Crates on a delivery robot must not slide forward or back when it brakes. Design the low stop that does this; one goes ahead of the crate and one behind.

Heights count from the steel deck plate, distances from the crate's middle. A 3 mm rubber mat lies on the plate, with a window round the stop. The crate stands on the mat. Its foot is 470 mm wide, ends 165 mm from the middle and is 10 mm high; above it a flange juts out to 182 mm. People set crates down by hand, so allow 3 mm of play at the foot and help it find its place.

The plate has two M4 threads per stop, 180 mm apart, on a line 177 mm from the middle. Braking at 2.4 m/s² with 100 kg pushes with 240 N. Nothing may snag a sleeve. 1,200 a year.

The flange's underside lies 13 mm above the plate, so a stop 12 mm high slips under it with 1 mm to spare. It is 18 mm wide, which puts its face 168 mm from the crate's middle and gives the 3 mm of play.

The upper edge on the crate's side has a 3 mm bevel that leads the foot in. Above the mat, 6 mm of upright face remain to hold it. Over a length of 240 mm, the 240 N make a pressure of 240/(240 × 6) = 0.17 MPa, harmless to a plastic foot.

The section is the same all along, so I saw it from a bevelled strip of 6063-T6 aluminium; only two holes follow, drilled in a jig. They are 4.5 mm, countersunk to 9 mm, because a raised screw head would hit the flange. Each M4 screw takes 120 N. Tumbling rounds the sawn ends before coating.

CAD program (CadQuery, mm):

```python
"""Load stop. The origin lies on the deck plate under the stop's middle, 177 mm from the crate's middle; the crate is toward -y."""

import cadquery as cq

SIDES = (-1, 1)
CLEAR = {3: 3.4, 4: 4.5, 6: 6.6}  # ISO 273 medium
COUNTERSINK = {4: 9, 6: 13.4}  # ISO 10642


def both(*points):
    """Each point, and its twin on the other side of the robot."""
    return [(side * x, *rest) for x, *rest in points for side in SIDES]


LOAD_STOP = (240, 18, 12)
LOAD_STOP_BEVEL = 3
LOAD_STOP_SCREW_X = 90


def load_stop_outline():
    """Its bevel leads the crate's foot in."""
    half, high = LOAD_STOP[1] / 2, LOAD_STOP[2]
    return [(-half, 0), (half, 0), (half, high), (LOAD_STOP_BEVEL - half, high), (-half, high - LOAD_STOP_BEVEL)]


result = (
    cq.Workplane("YZ")
    .polyline(load_stop_outline())
    .close()
    .extrude(LOAD_STOP[0] / 2, both=True)
    .copyWorkplane(cq.Workplane("XY", origin=(0, 0, LOAD_STOP[2])))
    .pushPoints(both((LOAD_STOP_SCREW_X, 0)))
    .cskHole(CLEAR[4], COUNTERSINK[4], 90)
)
```
